- End rib of the fuselage's left wing stub on a 14 kg drone; the removable wing butts against it. Datum: y from the nose, z from the ground; the joint face is at x 100.15.
- Sits inside a 1 mm skin that ends at x 100: Clark Y, chord 286, nose up 2 degrees about its trailing edge at y 618, z 231.
- Two carbon sleeves end here: 22 mm outside at y 452, z 248, and 12 mm at y 538, z 243.
- A headed tongue, 14 × 4 mm, passes through at y 432, z 253 and pulls outward to hold the wing.
- A connector at y 502, z 242 has a 34 × 15 body, 9 deep, and a 54 × 15 flange whose back lies 4.5 behind the face. It must float 0.8 each way on two screws 44 apart, in M3 inserts that need holes 5 deep.
- Loads: 185 N of lift, and a couple of 186 N between the sleeves.
- 100 a year, outdoors.

This rib holds everything at the wing joint in register, so the holes, slot and connector seat belong in one piece. It has two thicknesses and a stepped pocket, which flat plywood can't give; PA12 sintered from powder can, with no tool.

Most of it is 8 mm thick. The inserts start 4.5 mm down and need 5 mm, so their holes end 9.5 mm below the face and would break through. A 12 mm boss round the connector leaves 2.5 mm behind them. The connector's pocket is 0.9 mm larger all round, for the float and a little more.

The sleeves are bonded in 22.2 and 12.2 mm bores. The couple's 186 N on the small one is 186 / (12 × 8) = 1.9 MPa of bearing; the main one takes the lift too, (185 + 186) / (22 × 8) = 2.1 MPa. Nylon takes both easily. Its wall is thinnest above the small bore, about 0.6 mm at the face: 1.9 × 6.1 / 0.6 = 19 MPa of tension, under half its strength, and the skin bonded over it helps. The face stands 0.15 mm proud of the skin, so the wing bears on the rib and not on a thin edge. Two long holes ahead of the main sleeve save mass.

The part in CadQuery (millimetres):

```python
"""Left stub rib."""

import math
from itertools import accumulate
import cadquery as cq

GLUE = 0.1
HULL_WALL = 1.0
ROOT_X, ROOT_GAP, WING_EDGE, INCIDENCE, DIHEDRAL = 100, 0.15, (618, 231), 2, 0.75
ROOT_CHORD = 286
EDGE = 0.8
CLARK_TOP = [(70, 6.0), (61, 7.3), (51, 8.3), (41, 8.85), (31, 8.9), (20, 8.2), (12, 6.7), (6, 4.75), (2.5, 2.9), (0.7, 1.4)]
CLARK_UNDER = [(0.7, -1.15), (2.5, -2.0), (6, -2.55), (12, -2.8), (20, -2.79)]
FAIRING_ROWS = [(5, -0.3, -0.4, -0.4), (0, 0, 0, 0), (-5, 0.5, 0.7, 1), (-11, 1.6, 2.2, 4), (-18, 3.5, 4.5, 9), (-27, 7, 8, 18), (-38, 12, 13, 30), (-52, 17, 18, 40)]  # out, growth in thickness, forward, aft
JOINERS = [(452, 248, 20), (538, 243, 10)]  # y, z and diameter; each slides in a sleeve 2 larger
STUB_RIB = 8
STUB_BOSS = 12
ROOT_SCREW = (114, 432, 266)
WING_TONGUE, WING_TONGUE_Z = (14, 4, 21), 253  # width, thickness, reach into the wing
ROOT_PLUG = (34, 15, 9)
ROOT_PLUG_AT = (502, 242)
ROOT_FLANGE = (54, 2)
ROOT_FLANGE_DEPTH = 4.5
ROOT_FLANGE_SCREWS = 44
ROOT_FLOAT = 0.8
ROOT_FACE = ROOT_X + ROOT_GAP

WING_PLACE = (
    cq.Location((ROOT_X, *WING_EDGE))
    * cq.Location((0, 0, 0), (0, 1, 0), -DIHEDRAL)
    * cq.Location((0, 0, 0), (1, 0, 0), -INCIDENCE)
)


def inward(points, inset):
    """An anticlockwise run of points, less its two ends, moved in by inset."""
    moved = []
    for before, here, after in zip(points, points[1:], points[2:]):
        a = (here[0] - before[0], here[1] - before[1])
        b = (after[0] - here[0], after[1] - here[1])
        aa, bb = a[0] ** 2 + a[1] ** 2, b[0] ** 2 + b[1] ** 2
        y, z = a[0] / aa + b[0] / bb, a[1] / aa + b[1] / bb
        size = math.hypot(y, z)
        moved.append((here[0] - z / size * inset, here[1] + y / size * inset))
    return moved


def slope(side):
    """Of the straight run to the trailing edge, on top (1) or underneath (-1)."""
    share, height = CLARK_TOP[0] if side > 0 else CLARK_UNDER[-1]
    return abs(height) / (100 - share)


def flank(side, y, inset=0.0):
    return y, side * (EDGE - y * slope(side) - inset * math.hypot(1, slope(side)))


def nose(chord, inset=0.0):
    def spot(share, height):
        return (share / 100 - 1) * chord, height / 100 * chord + math.copysign(EDGE, height) * min(share / 12, 1)

    return inward([(0, EDGE), *(spot(*p) for p in CLARK_TOP), (-chord, 0), *(spot(*p) for p in CLARK_UNDER), (0, -EDGE)], inset)


def fairing_rings(inset=0.0):
    """The points of the fairing's sections, in the wing's coordinates."""
    rings, chord = [], ROOT_CHORD
    for k, (x, grow, forward, aft) in enumerate(FAIRING_ROWS):
        before, after = FAIRING_ROWS[max(k - 1, 0)], FAIRING_ROWS[min(k + 1, len(FAIRING_ROWS) - 1)]
        swell = grow + 0.2 - inset * math.hypot(1, (after[1] - before[1]) / (after[0] - before[0]))
        blunt = 2.8 + swell - 0.7 * grow  # a rounded trailing edge
        top = [(-2 + blunt * math.cos(a), blunt * math.sin(a)) for a in (0, 0.7, 1.3)]
        top += [(-7, blunt + 0.5), (-16, blunt + 1.6)]
        top += [flank(1, y, fade * grow - swell) for y, fade in ((-32, 0.5), (-56, 0.2))]
        under = [flank(-1, y, fade * grow - swell) for y, fade in ((-190, 0), (-140, 0.2), (-90, 0.5))]
        under += [(-45, -blunt + 0.1), (-20, -blunt), (-7, -blunt)]
        under += [(y, -z) for y, z in top[2:0:-1]]
        ring = []
        for y, z in [*top, *nose(chord, -swell), *under]:
            stretched = y - (forward - grow) * (y / chord) ** 2 + (aft - 0.3 * grow) * (1 + y / chord) ** 2
            ring.append(cq.Vector(x + inset * (k == 0), stretched, z))
        rings.append(ring)
    return rings


def fairing(inset=0.0):
    """The stub that blends the left wing into the fuselage."""
    root = fairing_rings()[1]
    marks = [0.0, *accumulate(math.sqrt((a - b).Length) for a, b in zip(root, root[1:] + root[:1]))]
    wires = [
        cq.Wire.assembleEdges([cq.Edge.makeSpline(ring, periodic=True, parameters=marks)])
        for ring in fairing_rings(inset)
    ]
    return cq.Workplane(obj=cq.Solid.makeLoft(wires).moved(WING_PLACE))


def root_plug_seat(play):
    """The room for half a root connector, with the holes for its two inserts."""
    face = cq.Workplane("YZ", origin=(ROOT_FACE, *ROOT_PLUG_AT))
    flange, plug = (
        face.rect(length + 2 * play, ROOT_PLUG[1] + 2 * play).extrude(-depth).edges("|X").fillet(r + play)
        for length, r, depth in ((ROOT_FLANGE[0], 5, ROOT_FLANGE_DEPTH), (ROOT_PLUG[0], 3, STUB_BOSS))
    )
    inserts = (
        face.workplane(offset=-ROOT_FLANGE_DEPTH)
        .pushPoints([(-ROOT_FLANGE_SCREWS / 2, 0), (ROOT_FLANGE_SCREWS / 2, 0)])
        .circle(4 / 2)  # for M3 heat-set inserts
        .extrude(-5)
    )
    return flange.union(plug).union(inserts)


def make_left_stub_rib():
    rib = (
        cq.Workplane("YZ", origin=(ROOT_FACE, 0, 0))
        .moveTo((300 + 590) / 2, 250)
        .rect(590 - 300, 100)
        .extrude(-STUB_RIB)
    )
    boss = (
        cq.Workplane("YZ", origin=(ROOT_FACE, 0, 0))
        .moveTo(ROOT_PLUG_AT[0], 250)
        .rect(ROOT_FLANGE[0], 100)
        .extrude(-STUB_BOSS)
    )
    rib = rib.union(boss).intersect(fairing(HULL_WALL + GLUE))
    rib = rib.cut(root_plug_seat(ROOT_FLOAT + GLUE))

    through = cq.Workplane("YZ", origin=(ROOT_X - 20, 0, 0))
    for y, z, d in JOINERS:
        rib = rib.cut(through.moveTo(y, z).circle((d + 2 + 2 * GLUE) / 2).extrude(40))
    rib = rib.cut(
        through.moveTo(ROOT_SCREW[1], WING_TONGUE_Z)
        .rect(WING_TONGUE[0] + 2 * GLUE, WING_TONGUE[1] + 2 * GLUE)
        .extrude(40)
    )
    # Long lightening holes: from y, to y, z, diameter
    for front, rear, z, d in ((342, 372, 243, 16), (376, 418, 247, 25)):
        rib = rib.cut(through.moveTo((front + rear) / 2, z).slot2D(rear - front, d).extrude(40))
    return rib


result = make_left_stub_rib()
```
